Two 3 mm side fins lie on a robotic fish's upper rail. One part must hold them down and carry the stop switch.

Datum: the rail's centre line, the fins' upper face and their rear corner beside the rail, x forward. The fins reach x = 55; their inner edges lie 3 mm off centre, with M3 holes at (15, ±19) and (45, ±20). The 20 mm rail takes M4 slot nuts anywhere. An upright plate on the rail ends 7 mm behind that corner.

The stop key, 6 mm thick and 7 mm high, slides in 18 mm from the far side, on a lanyard tied to this part. Its head hangs 3.5 mm below its axis. Its magnet sits 4 mm from the tip, and its notch 11 mm from the tip, facing rearward. An M4 × 9 ball plunger holds it, at up to 9 N. The magnetic switch, 5 × 16 mm, must lie within 10 mm of the magnet, with its lead leaving forward. Under water; ten a year.

Clamp and switch housing are one PETG print, seat on the bed, so the switch cannot shift against the key.

The base is 54 × 50 × 4 mm. Two M4 screws at x = 7 and 25 draw it down on the rail, and M3 bolts hold the fins. A block 20 mm long and 17 mm high stands at its front.

The key's slot is 6.3 × 7.3 mm, with its axis 11 mm above the seat. The key's head then clears the fin bolt below it: 7.5 mm against 4 + 1.65 mm. A 3 mm vent at the slot's blind end lets water out as the key goes in.

The switch sits in a 5.2 mm bore from the front, behind 1.9 mm of wall, with its axis about 9 mm from the magnet. A set screw in a brass insert holds it. The plunger enters from the rear, also in an insert, opposite the notch. The lanyard ties to an eye with a 3 mm hole.

The part in CadQuery (millimetres):

```python
"""Bridge. Drawn upright, with its seat at z = 0; the fins' rear corner is at x = 153, and the far side is +Y. KEY_Z and REED_Z count from the fish's centre line, 87 mm below the seat.
It clamps both side fins on the rail, and its block holds the reed switch, the key and the key's detent."""

import cadquery as cq

CLEAR = {2: 2.4, 2.5: 2.9, 3: 3.4, 4: 4.5}  # clearance holes, ISO 273 medium
LEAD_IN = 0.5
WALL = 3  # thickness of the lanyard's eye
PROFILE = 20
FACE = PROFILE / 2
RAIL_Z = 74
RAIL_TOP = RAIL_Z + FACE
PLATE_T = 3
BRIDGE_X0, BRIDGE_X1, BRIDGE_W, BRIDGE_T = 153, 207, 50, 4
BRIDGE_SCREW_XS, WING_BOLTS = (160, 178), [(168, 19), (198, 20)]
BLOCK_L, BLOCK_W, BLOCK_H = 20, 30, 17
KEY_X, KEY_Z, KEY_WINDOW = 199, 98, (3, 6, 6)
KEY_T = 6
KEY_H = 7
KEY_IN = 18
KEY_PLAY = 0.3
LANYARD_EYE = (183, 20)
EYE_HOLE = 3
DETENT_BACK = 11
REED_Y, REED_Z, REED_D, REED_L, REED_SCREW_X = -7.5, 96, 5, 16, 194
UP = (True, True, False)


def both_ways(spots):
    return [(x, way * y) for x, y in spots for way in (1, -1)]


BRIDGE_Z = RAIL_TOP + PLATE_T
KEY_TIP = BLOCK_W / 2 - KEY_IN
key_z = KEY_Z - BRIDGE_Z
reed_z = REED_Z - BRIDGE_Z

block = (
    cq.Workplane(origin=(BRIDGE_X1 - BLOCK_L / 2, 0, 0))
    .box(BLOCK_L, BLOCK_W, BLOCK_H, centered=UP)
    .edges("|Z").fillet(2)
    .faces(">Z").edges().chamfer(1)
)
bridge = (
    cq.Workplane(origin=((BRIDGE_X0 + BRIDGE_X1) / 2, 0, 0))
    .box(BRIDGE_X1 - BRIDGE_X0, BRIDGE_W, BRIDGE_T, centered=UP)
    .edges("|Z").fillet(3)
    .union(block)
)

plate_top = cq.Workplane("XY", origin=(0, 0, BRIDGE_T))
bridge = (
    bridge.copyWorkplane(plate_top)
    .pushPoints([(x, 0) for x in BRIDGE_SCREW_XS])
    .hole(CLEAR[4], BRIDGE_T)
    .copyWorkplane(plate_top)
    .pushPoints(both_ways(WING_BOLTS))
    .hole(CLEAR[3], BRIDGE_T)
)

key = cq.Workplane(origin=(KEY_X, BLOCK_W / 2, key_z)).box(KEY_T + KEY_PLAY, 2 * KEY_IN, KEY_H + KEY_PLAY)
window = cq.Workplane(origin=(KEY_X, -BLOCK_W / 2, key_z)).box(*KEY_WINDOW)
bridge = bridge.cut(key).cut(window)

bridge = (
    bridge.copyWorkplane(cq.Workplane("XY", origin=(KEY_X, KEY_TIP + 1.5, BLOCK_H)))
    .hole(3, BLOCK_H - key_z)  # vent
    .copyWorkplane(cq.Workplane("YZ", origin=(BRIDGE_X1, REED_Y, reed_z)))
    .cskHole(REED_D + 0.2, REED_D + 0.2 + 2 * LEAD_IN, 90, REED_L)
    # for the inserts of the set screw and the plunger
    .copyWorkplane(cq.Workplane("XZ", origin=(REED_SCREW_X, -BLOCK_W / 2, reed_z)))
    .cboreHole(CLEAR[3], 3 + 1, 4 + 0.2, BLOCK_W / 2 + REED_Y)
    .copyWorkplane(cq.Workplane("ZY", origin=(BRIDGE_X1 - BLOCK_L, KEY_TIP + DETENT_BACK, key_z)))
    .cboreHole(CLEAR[4], 4 + 1, 8 + 0.2, BLOCK_L / 2)
)

x, y = LANYARD_EYE
eye = (
    cq.Workplane(origin=(x, y, BRIDGE_T))
    .box(WALL, 8, 7, centered=UP)
    .copyWorkplane(cq.Workplane("YZ", origin=(x + WALL, y, BRIDGE_T + 3)))
    .hole(EYE_HOLE, 2 * WALL)
)

result = bridge.union(eye)
```
